Landing leg for the right rear and left front of a washing drone, as seen by someone facing its nose. Coordinates for the right rear one, from the machine's centre at floor level, y to the rear:

- Top: a vertical socket of 22.1 mm bore at x 184, y 208, with its floor at z 449. An M4 bolt crosses along x at z 430.
- Middle: a forked rail end straddles the leg at (198, 234, 318). Its M4 bolt runs fore and aft, rising 28° to the rear.
- Bottom: an 18 mm skid tube along y at x 283, z 23, ends at y 175. An M4 bolt crosses along x at y 150. A foam sleeve needs a straight seat from y 180 to 300.

A hard landing gives 355 N upward and 180 N sideways at the floor. Wet, with detergent. 600 a year.

One bent tube joins all three points without a welded joint that would lose the alloy's temper. I take 6061 tube, 22 × 1.9 mm. It fits the socket, and its 18.2 mm bore takes the skid, which slides in by 45 mm.

The tube is bent soft, then aged to T6 and drilled in a jig, so spring-back doesn't shift the holes. It drops from the socket to z 368, splays out and back to the corner at (283, 390, 23), and turns forward along the floor to y 130. Both bends, 31° and 117°, have the same 55 mm radius, 2.5 times the diameter, so one bending die does both. The lower one leaves the foam's seat straight.

The rail is the worst place: 355 N × 85 mm + 180 N × 318 mm = 87 N m, over 556 mm³ gives 157 MPa, against a yield near 275. The 4.5 mm hole there runs fore and aft, near the neutral axis.

The model, in build123d:

```python
"""Leg A."""

from math import atan2, cos, degrees, radians, sin, tan
from build123d import *

ARM_Z = 500
CLEAR = {3: 3.4, 4: 4.5, 5: 5.5, 6: 6.6, 8: 9}  # ISO 273 medium clearance holes
ARM_CLAMP_DROP = 28
NODE_X = 184
NODE_Y = 208
NODE_T = 6
NODE_Z = ARM_Z - ARM_CLAMP_DROP  # upper face of the node plates
STRUT_WALL = 1
LEG_D, LEG_WALL, LEG_BEND_R = 22, 1.9, 55
LEG_SOCKET_FLOOR = 15
LEG_SOCKET_BOLT = 34
SOCKET_Z = NODE_Z - NODE_T - 2 * STRUT_WALL
FOAM_D = 46
KNEE_Z, FOOT_X, FOOT_Y, LEG_END_Y = 368, 283, 390, 130
SKID_Z = FOAM_D / 2
SKID_BOLT_Y = LEG_END_Y + 20
RAIL_Z = 318
LEG_PATH = [Vector(NODE_X, NODE_Y, SOCKET_Z - LEG_SOCKET_FLOOR), Vector(NODE_X, NODE_Y, KNEE_Z), Vector(FOOT_X, FOOT_Y, SKID_Z), Vector(FOOT_X, LEG_END_Y, SKID_Z)]
LEG_WAY = (LEG_PATH[2] - LEG_PATH[1]).normalized()
RAIL_NODE = LEG_PATH[1] + LEG_WAY * ((RAIL_Z - KNEE_Z) / LEG_WAY.Z)
LEG_RAKE = degrees(atan2(LEG_WAY.Y, -LEG_WAY.Z))


def bore(d, point, way, depth):
    """A drilled hole from point along way."""
    return Solid.make_cylinder(d / 2, depth, Plane(origin=point, z_dir=way))


def leg_path(hand):
    """Corners of the right rear leg (hand 1) or the right front leg (hand -1)."""
    return [Vector(p.X, hand * p.Y, p.Z) for p in LEG_PATH]


def leg_holes(hand):
    """Middle, direction and size of the bolt holes for socket, cross rail and skid."""
    holes = [(Vector(NODE_X, NODE_Y, SOCKET_Z - LEG_SOCKET_BOLT), Vector(1, 0, 0), CLEAR[4]), (RAIL_NODE, RAIL_BOLT_WAY, CLEAR[4]), (Vector(FOOT_X, SKID_BOLT_Y, SKID_Z), Vector(1, 0, 0), CLEAR[4])]
    return [(Vector(p.X, hand * p.Y, p.Z), Vector(w.X, hand * w.Y, w.Z), d) for p, w, d in holes]


def bent_tube(corners, d, wall):
    """A tube through corners, each bent to the legs' radius."""
    with BuildPart() as tube:
        with BuildLine() as path:
            here = corners[0]
            for before, corner, after in zip(corners, corners[1:], corners[2:]):
                a, b = (corner - before).normalized(), (after - corner).normalized()
                lead = LEG_BEND_R * tan(radians(a.get_angle(b)) / 2)
                Line(here, corner - a * lead)
                TangentArc(corner - a * lead, here := corner + b * lead, tangent=a)
            Line(here, corners[-1])
        with BuildSketch(Plane(origin=corners[0], z_dir=corners[1] - corners[0])):
            Circle(d / 2)
            Circle(d / 2 - wall, mode=Mode.SUBTRACT)
        sweep(path=path.wire())
    return tube.part


RAIL_BOLT_WAY = Vector(0, cos(radians(LEG_RAKE)), sin(radians(LEG_RAKE)))
hand = 1

with BuildPart() as tube:
    add(bent_tube(leg_path(hand), LEG_D, LEG_WALL))
    add([bore(d, point - way * LEG_D, way, 2 * LEG_D) for point, way, d in leg_holes(hand)], mode=Mode.SUBTRACT)

result = tube.part
```
